The forefinger presses this trigger for every dose of a hand-held pipette. It sits in an oval well in the back of the body and works a 6 mm square switch through a coil spring, never directly.

Distances run outward from the face of the switch's button.

- Well: 18.4 x 12.4 mm at its inner rim, which is at 0.2 mm. The body's skin is at 4.4 mm.
- Bridge along the well's short axis: 7 mm wide, from 0.2 to 1.7 mm, with a 3.4 mm hole for the spring.
- Spring: 3 mm outside, 2.2 mm inside, 5.3 mm long when fitted. It then gives 0.64 N, and 2.12 N more per millimetre.
- Button: clicks at 2.05 N and sinks 0.25 mm.
- Switch board: 4.3 mm inward.

Travel is 1.4 mm, ending on the bridge, with 4 N at most. The trigger goes in last, from outside, without tools. It meets 70% ethanol and 15 to 40 °C. Make 10,000 a year.

The spring sets the finger force, provided that nothing else touches the button. At the stop it gives 0.64 + 2.12 x (1.4 - 0.25) = 3.1 N, under the 4 N allowed. The pin that centres the spring is 1.9 mm across and ends 2 mm from the button, so at least 0.6 mm remains at full travel. Notches in the rim land on the bridge after 1.4 mm and take any harder press.

The trigger is an injection-moulded acetal shell with 1.1 mm side walls, since it must slide and snap. Slits free a leg at each end of the oval. Each leg's 0.6 mm barb catches 0.4 mm behind the well's rim. A leg is curved like the oval, so its inner edges lie about 0.9 mm from its neutral axis. Going in strains them by about 3 x 0.9 x 0.4 / 4.1² = 6%, which acetal still stands for a single assembly.

The face stands 2.3 mm above the skin and is still 0.9 mm proud when pressed, so the finger does not meet the well's edge first.

The part in FreeCAD (millimetres):

```python
"""Trigger. Outward is -Z: the face of the switch's button lies at z = -14.7, and the oval's middle at x = -137, y = 0."""

import math

import FreeCAD as App
import Part
from FreeCAD import Vector

DRAFT = 1
LEAST_DRAFT = 0.6
SHUT_OFF = 3  # the lean of edges along which the two halves of a mould shut on each other
BACK = -19
SWITCH_HIGH = 4.3
SENSOR_Z = -10.4
TRIGGER_X, TRIGGER, TRIGGER_FACE, TRIGGER_STOP, TRIGGER_SEAT = -137, (9, 6), -21.4, -16.4, -14.9
TRIGGER_TRAVEL, BRIDGE, TRIGGER_BARB, TRIGGER_TOP = 1.4, 7, 0.6, TRIGGER_SEAT + 1.5
TRIGGER_SPRING = {"wire": 0.4, "outer": 3, "active_coils": 6, "free_length": 5.6, "fitted_length": 5.3}
BUTTON_Z = SENSOR_Z - SWITCH_HIGH


def span(a, b, side):
    return sorted((side * a, side * b))


def block(xs, ys, z0, z1, draft=DRAFT):
    """A block that has the given plan at z0 and narrows toward z1."""
    lean = abs(z1 - z0) * math.tan(math.radians(draft))
    rims = []
    for z, d in ((z0, 0), (z1, lean)):
        corners = [
            Vector(xs[0] + d, ys[0] + d, z),
            Vector(xs[1] - d, ys[0] + d, z),
            Vector(xs[1] - d, ys[1] - d, z),
            Vector(xs[0] + d, ys[1] - d, z),
        ]
        rims.append(Part.makePolygon(corners + corners[:1]))
    return Part.makeLoft(rims, True, True)


def post(x, y, d, z0, z1, draft):
    """A round post or hole of diameter d at z0, which widens toward z1."""
    high = abs(z1 - z0)
    return Part.makeCone(d / 2, d / 2 + high * math.tan(math.radians(draft)), high, Vector(x, y, z0), Vector(0, 0, z1 - z0))


def oval(grow, z0, z1, draft=DRAFT):
    """The trigger's outline, which narrows toward z1."""
    lean = abs(z1 - z0) * math.tan(math.radians(draft))
    rims = []
    for z, d in ((z0, grow), (z1, grow - lean)):
        ellipse = Part.Ellipse(Vector(TRIGGER_X, 0, z), TRIGGER[0] + d, TRIGGER[1] + d)
        rims.append(Part.Wire([ellipse.toShape()]))
    return Part.makeLoft(rims, True, False)


def trigger_notches():
    """The notches whose floors land on the housing's bridge, and the slits beside the snap legs."""
    notch = block((TRIGGER_X - BRIDGE / 2 - 0.3, TRIGGER_X + BRIDGE / 2 + 0.3), (-20, 20), TRIGGER_STOP - TRIGGER_TRAVEL, TRIGGER_TOP, -SHUT_OFF)
    return [notch, *[block((TRIGGER_X - 10, TRIGGER_X + 10), span(1.6, 2.7, side), BACK, TRIGGER_TOP, -SHUT_OFF) for side in (-1, 1)]]


floor, top = BUTTON_Z - TRIGGER_SPRING["fitted_length"], TRIGGER_TOP

# The rim stands above the well, so that the gate on top of it touches nothing
trigger = oval(0, top, TRIGGER_FACE, LEAST_DRAFT)
face_edge = min(trigger.Edges, key=lambda e: e.CenterOfMass.z)
trigger = trigger.makeFillet(1.2, [face_edge])

# The barbs run into the rim just below its top
barb_top = top - 0.1
barbs = oval(TRIGGER_BARB, TRIGGER_SEAT, barb_top, 25).common(
    block((TRIGGER_X - 11, TRIGGER_X + 11), (-1.3, 1.3), TRIGGER_SEAT, barb_top)
)
trigger = trigger.fuse(barbs)

for tool in [oval(-1.1, top, floor), *trigger_notches()]:
    trigger = trigger.cut(tool)

# The pin carries the spring, through which alone the trigger presses the switch
trigger = trigger.fuse(post(TRIGGER_X, 0, 1.9, TRIGGER_STOP - 0.3, floor, DRAFT))

result = trigger
Part.show(result)
```
